- The swinging half of a clamp for laboratory glass of 3 to 80 mm. Datum: the hinge axis; x towards the glass along the shut line, y away from the opposite jaw, z along the hinge.
- Hinge: a 4 mm pin, fixed in a fork with a 6.6 mm gap. The fork's cheeks are 7 mm in radius round the pin, and its flat floor lies 5.4 mm from the pin, on the opposite jaw's side.
- It swings from shut to about 65 degrees and must stop itself there on that floor.
- A bolt pulls it shut. The bolt's eye, 8 mm across and 5 mm thick, turns on a 4 mm pin held at (28, 13) and leans up to 36 degrees. A 10 mm washer round the bolt, 5 mm from the eye's centre, presses on the jaw under an 8 mm spring, also round the bolt, that opens it.
- A 1.5 mm lining covers the gripping face, shutting at y = 0 from x = 72. Opposing fingers, 5.5 mm wide, pass at z = -10.75 and 3.6.
- Bolt pull up to 1,000 N.
- 20,000 a year.

This is an arm with a tongue at one end, a pocket for the bolt in the middle and a hand at the other. I die-cast it in zinc and ream the two pin holes.

The tongue is 6 mm thick, leaving 0.6 mm in the fork. Its hole is 4.03 mm, free on the pin, while the hole for the bolt's pin is 3.98 mm, so that pin stays put. Where the arm passes the fork's cheeks it is cut back to 7.6 mm radius. A rounded heel beside the hinge lands on the fork's floor at 65 degrees, so no extra stop is needed.

The eye sits in a 5.6 mm slot. The washer's seat is rounded about the eye's centre, so the washer lies flat as the bolt leans. Bending at the bolt is 1,000 × 28 / 88 × 60 = 19 N·m. The slot is closed at the back, and the section through the pin's hole sees about 135 MPa.

Palm and fingers form a vee that sets a tube upright, and the fingers are offset to pass the opposite pair.

The model, in build123d:

```python
"""Moving jaw."""

from math import asin, atan2, copysign, cos, degrees, radians, sin, tan
from build123d import *

ARM_H, JAW_DRAFT, LUG_R, JAW_PLAY = 12, 1, 7, 0.6
BOLT_X, EYE_Y, EYE_R = 28, 13, 5
BALL_Y = 19.5
NOTCH_L, NOTCH_R = 6.5, 3  # room for spring and washer as the bolt leans
ARM_INSIDE = [(46, 3.5), (80, 1.6)]
ARM_BACK = 20.5
EDGE_R = 0.8
ARM_OUTSIDE = [(80, 5), (70, 7.5), (35, ARM_BACK)]
ELBOW_OUTSIDE = [(16, ARM_BACK), (-1, 4)]
ELBOW_INSIDE = [(3, -1)]
EYE_SLOT = [(12, 0), (13.5, 12.5), (21, 15.5), (24, 18), (34, 18), (34.5, 0)]  # room for the bolt's eye
CHANNEL = [(36, 0), (39.5, 16), (65, 6.5), (65.5, 0)]  # hollow of each arm
PALM_X, PALM_H, FINGER_X, FINGER_W, HAND_DRAFT, PAD_T = 72, 27, 87.5, 5.5, 2, 1.5
PALM_FLANK, FINGER_FLANK = 20, 28  # palm and fingers meet in a vee, which sets tubes and necks upright
GRIP = [(10, PALM_FLANK, 3), (1.6, -PALM_FLANK - FINGER_FLANK, 3), (10, -27, 30)]  # the cork's face from heel to tip: a flat, then a turn and its radius
HAND_BACK = [(71.5, 5), (90, 5), (110, -11)]
FINGER_Z = [(PALM_H - FINGER_W) / 2, -(PALM_H - FINGER_W) / 6]  # staggered and tapered: the two jaws interleave
TONGUE_T, TONGUE_R, FORK_W, CLEVIS_FLOOR = 6, 4.8, 6.6, 5.4  # the drafts of tongue and fork take up some of their play as the jaw opens
HEEL_AT, HEEL_R, JAW_MAX = 4, 2.8, 65  # the heel stops the open jaw on the fork's floor; its rounded edges clear the fillets there
PIN_TIGHT = 3.98
PIN_FREE = 4.03
EYE_D = 8
EYE_T = 5


def slope(angle):
    return tan(radians(angle))


def polar(radius, angle):
    return radius * cos(radians(angle)), radius * sin(radians(angle))


def bolt_line(opening):
    """From the bolt's eye to the ball seat on the fixed jaw."""
    return Vector(BOLT_X, BALL_Y) - Vector(BOLT_X, -EYE_Y).rotate(Axis.Z, -opening)


def bolt_swing(opening):
    """The bolt's angle in the fixed jaw."""
    return degrees(atan2(bolt_line(opening).X, bolt_line(opening).Y))


def bolt_lean(opening):
    """The bolt's angle in the moving jaw."""
    return opening - bolt_swing(opening)


def slab(outline, height, y=0, draft=JAW_DRAFT):
    """An outline made solid: height thick at y, with draft on both flanks."""
    with BuildPart() as solid:
        extrude(outline, amount=height, both=True)
        for side in (1, -1):
            split(bisect_by=Plane((0, y, side * height / 2), z_dir=(0, -slope(draft), side)), keep=Keep.BOTTOM)
    return solid.part


def pocket(points, width, y=0):
    """A recess that opens toward the other jaw."""
    with BuildSketch() as plan:
        Polygon(*points, align=None)
    with BuildPart() as room:
        add(slab(plan.sketch, width, y, -JAW_DRAFT))
        fillet(room.edges(), 0.5)
    return room.part


def grip_line(depth):
    """From heel to tip, at this depth behind the cork's face."""
    at, heading = (PALM_X, depth), 0
    with BuildLine() as line:
        for flat, turn, radius in GRIP:
            at = JernArc(PolarLine(at, flat, heading) @ 1, polar(1, heading), radius - copysign(depth, turn), turn) @ 1
            heading += turn
    return line.wire()


def hand(front, back):
    """The palm and its two tapered fingers, between two lines."""
    with BuildSketch() as plan:
        with BuildLine():
            add([front, back])
            for end in (0, 1):
                Line(front @ end, back @ end)
        make_face()
    with BuildPart() as part:
        add(slab(plan.sketch, PALM_H, draft=HAND_DRAFT))
        split(bisect_by=Plane((FINGER_X, 0), z_dir=polar(-1, -FINGER_FLANK)))
        with Locations(*[(0, 0, z) for z in FINGER_Z]):
            add(slab(plan.sketch, FINGER_W, draft=HAND_DRAFT))
    return part.part


HEEL = polar(HEEL_AT, 180 + degrees(asin((CLEVIS_FLOOR - HEEL_R) / HEEL_AT)) - JAW_MAX)


def seat_corners(seat_y, seat_r, lean, room):
    """Notch, knee and end of a round seat on which the spring leans toward the pivot, with room on each side of the bolt."""
    run = seat_r * slope(lean / 2)
    knee = Vector(BOLT_X - run, seat_y - seat_r)
    return knee + Vector(polar(run + room, 180 - lean)), knee, Vector(BOLT_X + room, knee.Y)


def arm_outline(rear, seat_y, seat_r, lean, rounds):
    """An arm seen from above: its own rear end, the spring's seat, and rounds at the pivot."""
    notch, knee, end = seat_corners(seat_y, seat_r, lean, NOTCH_L)
    with BuildSketch() as plan:
        Polygon(notch, knee, end, *ARM_INSIDE, *ARM_OUTSIDE, *rear, align=None)
        for centre, radius in rounds:
            with Locations(centre):
                Circle(radius)
        fillet(plan.vertices().sort_by_distance(notch)[1:].sort_by_distance(knee)[1:], 1.2)
        for corner, radius in ((notch, NOTCH_R), (knee, seat_r)):
            fillet(plan.vertices().sort_by_distance(corner)[0], radius)
    return plan.sketch


def rounded_slab(outline, height, y=0):
    with BuildPart() as part:
        add(slab(outline, height, y))
        flanks = part.faces().sort_by(Axis.Z)
        fillet(flanks[0].edges() + flanks[-1].edges(), EDGE_R)
    return part.part


def arm(plan, y):
    """An arm, ARM_H thick at y, with rounded edges and the hand at its end."""
    with BuildPart() as part:
        add(rounded_slab(plan, ARM_H, y))
        add(hand(grip_line(PAD_T), Edge.make_three_point_arc(*HAND_BACK)))
    return part.part


def moving_outline():
    return arm_outline([*ELBOW_OUTSIDE, *ELBOW_INSIDE], EYE_Y, EYE_R, bolt_lean(JAW_MAX), [((0, 0), TONGUE_R), (HEEL, HEEL_R)])


def moving_casting():
    with BuildPart() as cheeks:
        Cylinder(LUG_R + JAW_PLAY, 2 * ARM_H)
        add(rounded_slab(moving_outline(), TONGUE_T), mode=Mode.SUBTRACT)
    with BuildPart() as jaw:
        add(arm(moving_outline(), EYE_Y))
        add(cheeks.part, mode=Mode.SUBTRACT)
        add(pocket(CHANNEL, FORK_W), mode=Mode.SUBTRACT)
        add(pocket(EYE_SLOT, EYE_T + JAW_PLAY, EYE_Y + EYE_D / 2), mode=Mode.SUBTRACT)
    return jaw.part


with BuildPart() as jaw:
    add(moving_casting())
    Hole(PIN_FREE / 2)
    with Locations((BOLT_X, EYE_Y)):
        Hole(PIN_TIGHT / 2)

result = jaw.part
```
